A robot's gripper needs a plate that joins it to a tool face to ISO 9409-1-50-4-M6: a 31.5 H7 bore 6 mm deep, four M6 threads on a 50 mm circle, and a 6 mm pin hole on the same circle, 45 degrees from a thread. On the gripper's side two upright walls stand 9 mm above that face, each 26.8 mm long and 8 mm thick, centred 22 mm to either side of the axis, and each takes two M4 screws 20.2 mm apart from the plate's side; the gripper's housing leaves an opening of 63.6 mm. The joint passes up to 23 N m about the axis and carries 3 kg held 103 mm out; 2,000 a year.

The two walls cover two of the four M6 places, so only the other two, a quarter turn round from the walls, can be reached with a key. Two M6 screws are ample: 3 kg at 103 mm tilts the joint with 3 N m. In the worst direction, about the line through both screws, they share about 96 N over the 31.5 mm to the plate's edge. A 6 mm dowel, pressed 5 mm deep into the plate, fixes the angle. If it took all 23 N m alone, it would see 23 / 0.025 = 920 N.

I turn the plate from 6061 bar, 63 mm across and 9 mm thick. A spigot of 31.42 mm, 3 mm long, centres it in the tool face.

The M4 screws come from the tool face's side, so their heads must vanish. They seat 6 mm deep, which puts them 2 mm under the surface and leaves 3 mm of metal. The M6 heads are sunk from the other side and also have 3 mm under them. A 16 mm hole goes through the middle.

The part in FreeCAD (millimetres):

```python
"""Hand coupling."""

from math import cos, radians, sin
import FreeCAD as App
import Part
from FreeCAD import Vector

HAND_TURN = -45
EDGE = 0.4
SLIP = 0.02
METRIC = {2: (3.8, 1.5, 0.4, 2.3, 4.3), 2.5: (4.5, 2, 0.45, 2.8, 5), 3: (5.5, 2.5, 0.5, 3.4, 6), 4: (7, 3, 0.7, 4.5, 7.6), 5: (8.5, 4, 0.8, 5.5, 9), 6: (10, 5, 1, 6.6, 10.6)}
CLEAR, SINK = ({size: row[k] for size, row in METRIC.items()} for k in (3, 4))
ISO_R = 31.5
ISO_CIRCLE = 25
ISO_BORE = 15.75
ISO_PIN = 6
COUPLING = 9
DOWEL_SEAT = ISO_PIN - 0.02
SPACER_AT = 22
POST_SEAT = 6
POSTS = [(x, side * SPACER_AT) for x in (10.1, -10.1) for side in (1, -1)]


def peg(at, way, d, length):
    """A round body from a point along a direction."""
    return Part.makeCylinder(d / 2, length, at, way)


def sunk(at, way, size, length):
    """A clearance hole that starts under a screw's head, and the counterbore over it."""
    return peg(at, way, CLEAR[size], length).fuse(peg(at, -way, SINK[size], 45))


def polar(r, angle, z=0):
    return Vector(r * cos(radians(angle)), r * sin(radians(angle)), z)


# The section as (radius, z), with its sharp outside edges broken
spigot = ISO_BORE - 2 * SLIP
section = [
    (8, -3 + EDGE), (8 + EDGE, -3),
    (spigot - EDGE, -3), (spigot, -3 + EDGE),
    (spigot, 0),
    (ISO_R - EDGE, 0), (ISO_R, EDGE),
    (ISO_R, COUPLING - EDGE), (ISO_R - EDGE, COUPLING),
    (8 + EDGE, COUPLING), (8, COUPLING - EDGE),
]
profile = Part.Face(Part.makePolygon([Vector(r, 0, z) for r, z in section + section[:1]]))
coupling = profile.revolve(Vector(0, 0, 0), Vector(0, 0, 1), 360)

holes = [sunk(Vector(side * ISO_CIRCLE, 0, 3), Vector(0, 0, -1), 6, 4) for side in (1, -1)]
holes += [sunk(Vector(x, y, POST_SEAT), Vector(0, 0, 1), 4, 6) for x, y in POSTS]
# The dowel's seat, 5 deep from the underside of the flange
holes.append(peg(polar(ISO_CIRCLE, -HAND_TURN, -5), Vector(0, 0, 1), DOWEL_SEAT, 10))
for hole in holes:
    coupling = coupling.cut(hole)

result = coupling.removeSplitter()
Part.show(result)
```
